A gantry truck is guided sideways by track rollers that run on the side of a rail head. This part carries one non-adjustable roller under the truck's end plate. Heights are from the plate's underside.

- Plate: 12 mm thick, with a 25 mm bore.
- Roller: 18 mm stud, 36.5 mm long, threaded M18 x 1.5 at its end. The 20 mm wide tread starts 1 mm below the stud's shoulder. A 3 mm washer, 34 mm outside, and a 9 mm nut go above the plate.
- Rail: the flat side of its head lies 13 to 36 mm down and 20 mm from the roller's axis. Its top is 11 mm down.
- Load: 8 kN sideways if one side of the gantry jams.
- It must be held from turning while the nut is tightened.
- 120 a year, in slag dust.

The roller must hang low enough to meet the flat of the rail head, and its stud is thinner than the plate's bore. A flanged bush solves both.

Its hexagon is 12 mm thick, so the tread runs from 13 to 33 mm down, all on the flat. Measured 30 mm across flats, its corners reach 17.3 mm from the axis and pass the rail at 20 mm.

The spigot is 24.98 mm for the 25 mm bore. It ends 0.5 mm below the plate's top, so the nut clamps the plate and not the bush.

In a jam, 8 kN acts 23 mm below the plate, about 184 N m. Bush and stud together resist nearly as a solid 25 mm bar, at 120 MPa.

Turning from hexagon bar leaves the spanner flats ready-made, and free-cutting steel suits the drilled and reamed 18 mm bore.

CAD program (OpenSCAD, mm):

```openscad
// Plain bush, upright; z = 0 is the hexagon's lower face, 12 below the plate's underside.

$fn = 96;

SLIP = 0.02;  // comes off a shaft that is pushed into its bore
LEAD_IN = 0.5;
ROLLER_STUD = 18;
PLATE_T = 12;
ROLLER_DROP = 12;
BUSH_HEX = 30;  // across flats
BUSH_SPIGOT = 25;

r = (BUSH_SPIGOT - SLIP) / 2;
top = ROLLER_DROP + PLATE_T - 0.5;
eps = 0.01;

module bush() {
    difference() {
        union() {
            cylinder(r = BUSH_HEX / 2 / cos(30), h = ROLLER_DROP, $fn = 6);
            rotate_extrude()
                polygon([[0, 0], [r, 0], [r, top - LEAD_IN], [r - LEAD_IN, top], [0, top]]);
        }
        translate([0, 0, -eps])
            cylinder(d = ROLLER_STUD, h = top + 2 * eps);
    }
}

bush();
```
